Design the body of a 100 W servo motor, 40 mm square. It joins two end shields, holds the stator and leads away 30 W. Distances run rearward from the mounting face.

- Front shield: back at 5, pilot 34.97 mm in diameter up to 8, with an O-ring.
- Stator ring: 36.02 mm, from 11.9 to 50.4, to be held against 0.96 N m.
- Rear shield: pilot 35.97 mm from 62.3 to 65.3, with an O-ring, then a rim up to 67.8 that follows the body's outline 1.15 mm inside it. A cap starts at 69, on a 1.2 mm gasket.
- Two M3 screws run through at (-16, 16) and (16, -16) from the axis, seen from the rear.
- On the other diagonal, two M4 socket heads, 7 mm wide, lie on a 46 mm circle behind the flange. A straight key reaches them from the rear.
- On top: M2.5 screws at 49, 7.9 mm to each side, and an earth screw at 43, 6.7 mm aside, toward the upper M3 screw. Three insulated wires, 4.1 mm apart, come out at 56.7. The screws at 49 hold a cover, on a gasket, over the wires and the earth screw.

Damp workshop air. 20,000 a year.

Key access makes the outline the same from end to end, so I extrude it in 6063 and saw it to 63.8 mm. Scoops of 3.75 mm radius clear the M4 heads by 0.25 mm. They leave 1.25 mm of wall over the stator, against 2 mm at the flat sides. A casting's draft would use up most of that.

The bore is turned to 35 mm in front and 36 mm from 11.9 on. The 0.5 mm step stops the stator, and the ring's 0.02 mm of interference grips it when cold. Aluminium outgrows steel by about 0.0004 mm per kelvin on this diameter, so the grip is gone near 70 °C. Retaining compound in the joint therefore holds the ring and passes its heat on; 0.96 N m puts only 0.012 MPa of shear on it. At the rear, a milled pocket leaves a 0.9 mm lip that hides the shield's rim.

The window for the wires is 13 x 4.2 mm with a chamfered edge, which leaves room for a rubber lining. The M2.5 threads sit where the round bore leaves more than 3 mm of metal. Paint keeps the damp off; fits and earth face are masked. All three M2.5 threads run through to the bore. The cover and its gasket keep the earth thread dry; the two at 49 are open to the air along their screws, so these go in with thread locker, which seals them.

CAD program (FreeCAD, mm):

```python
"""Housing. z runs rearward from the mounting face, y upward, and x to the right as seen from the rear."""

import math
import FreeCAD as App
import Part
from FreeCAD import Vector

FRAME = 40
HALF = FRAME / 2
CORNER_R = 3.7
MOUNT_PCD = 46  # 40 mm servo flange: two M4 on a 46 circle
MOUNT_ANGLE = 45
RELIEF_R = 3.75  # clears an ISO 4762 M4 head
RELIEF_FLARE = 53
RELIEF_EDGE_R = 0.6
CASE_AT = 16
CASE_POINTS = [(-CASE_AT, CASE_AT), (CASE_AT, -CASE_AT)]
CASE_HOLE = 3.4
LEAD_IN = 0.3
GASKET = 1.2
FLANGE_T = 5
SEAM_Z, SEAM_GAP = 69, 0.2
HOUSING_END = SEAM_Z - SEAM_GAP
HOUSING_LIP, INSET_EDGE_R, MOUTH_D = 0.9, 3.2, 36.8  # the lip reaches over the rear shield and the cap's gasket
FRONT_BORE = 35
STATOR_BORE = 36
WINDOW_W, WINDOW_L, WINDOW_R = 13, 4.2, 1.8
EARTH_AT = (6.7, 43)
RIM_END = SEAM_Z - GASKET
RIM_Z = RIM_END - 2.5
SHEET_T = 0.35
SHEETS = 110
CORE_L = SHEETS * SHEET_T
CORE_Z = 11.9
CORE_MID = CORE_Z + CORE_L / 2
STACK_PLAY = 0.2
OVERHANG = 3.5
BOBBIN_L = CORE_L + 2 * OVERHANG
BOBBIN_Z = CORE_MID - STACK_PLAY  # middle of the coil bobbins, a little ahead of the core's
STANDOFF_H = 1
RING_BOARD_Z = BOBBIN_Z + BOBBIN_L / 2 + STANDOFF_H
RING_BOARD_T = 1
LEAD_Z = RING_BOARD_Z + RING_BOARD_T + 1
COVER_SCREW = 2.5
POWER_Y = 49
POWER_SCREWS = [(-7.9, 0), (7.9, 0)]


def polar(radius, angle):
    return radius * math.cos(math.radians(angle)), radius * math.sin(math.radians(angle))


def half_section(*points):
    """A profile of (radius, z) points, to be revolved about z."""
    corners = [Vector(r, 0, z) for r, z in points]
    return Part.Face(Part.makePolygon(corners + corners[:1]))


def frame_body(z, length, inset=0):
    """The body's outline, extruded: a square, scooped out behind both mounting holes. An inset one has rounder edges, for the end mill."""
    half = HALF - inset
    apex = MOUNT_PCD / 2 - (RELIEF_R + inset) / math.sin(math.radians(RELIEF_FLARE))
    run, rise = polar(HALF, RELIEF_FLARE)
    corners = [Vector(apex, 0, z), Vector(apex + run, -rise, z), Vector(apex + run, rise, z)]
    scoop = Part.Face(Part.makePolygon(corners + corners[:1])).extrude(Vector(0, 0, length))
    scoop = scoop.makeFillet(RELIEF_R + inset, [min(scoop.Edges, key=lambda e: e.CenterOfMass.x)])

    body = Part.makeBox(2 * half, 2 * half, length, Vector(-half, -half, z))
    uprights = [e for e in body.Edges if e.BoundBox.ZLength > length / 2]
    body = body.makeFillet(CORNER_R - inset, [e for e in uprights if e.CenterOfMass.x * e.CenterOfMass.y < 0])
    for angle in (MOUNT_ANGLE, MOUNT_ANGLE + 180):
        body = body.cut(scoop.rotated(Vector(0, 0, 0), Vector(0, 0, 1), angle))
    edges = []
    for e in body.Edges:
        c = e.CenterOfMass
        if e.BoundBox.ZLength > length / 2 and c.x * c.y > 0 and math.isclose(max(abs(c.x), abs(c.y)), half, abs_tol=1e-4):
            edges.append(e)
    return body.makeFillet(INSET_EDGE_R - inset if inset else RELIEF_EDGE_R, edges)


def over_top(height, x, y):
    """A point above the motor's axis, seen from above: its x runs against the part's x, its y rearward."""
    return Vector(-x, height, y)


front, rear = FRONT_BORE / 2, STATOR_BORE / 2
housing = frame_body(FLANGE_T, HOUSING_END - FLANGE_T)
for x, y in CASE_POINTS:
    housing = housing.cut(Part.makeCylinder(CASE_HOLE / 2, HOUSING_END - FLANGE_T, Vector(x, y, FLANGE_T)))
bore = half_section((0, FLANGE_T), (front + LEAD_IN, FLANGE_T), (front, FLANGE_T + 2 * LEAD_IN), (front, CORE_Z), (rear, CORE_Z),
                    (rear, RIM_Z - 2 * LEAD_IN), (MOUTH_D / 2, RIM_Z), (MOUTH_D / 2, HOUSING_END), (0, HOUSING_END))
housing = housing.cut(bore.revolve(Vector(0, 0, 0), Vector(0, 0, 1), 360))
housing = housing.cut(frame_body(RIM_Z, HOUSING_END - RIM_Z, HOUSING_LIP))

window = Part.makeBox(WINDOW_W, HALF / 2, WINDOW_L, over_top(HALF / 2, WINDOW_W / 2, LEAD_Z - WINDOW_L / 2))
window = window.makeFillet(WINDOW_R, [e for e in window.Edges if e.BoundBox.YLength > HALF / 4])
housing = housing.cut(window)
for x, y in [(x, POWER_Y + y) for x, y in POWER_SCREWS] + [EARTH_AT]:
    housing = housing.cut(Part.makeCylinder(COVER_SCREW / 2, HALF / 2, over_top(HALF, x, y), Vector(0, -1, 0)))
housing = housing.removeSplitter()

window_edges = [e for e in housing.Edges
                if abs(e.CenterOfMass.y - HALF) < 1e-4
                and abs(e.CenterOfMass.x) < WINDOW_W / 2 + 0.01
                and abs(e.CenterOfMass.z - LEAD_Z) < WINDOW_L / 2 + 0.01]
housing = housing.makeChamfer(LEAD_IN, window_edges)

result = housing
Part.show(result)
```
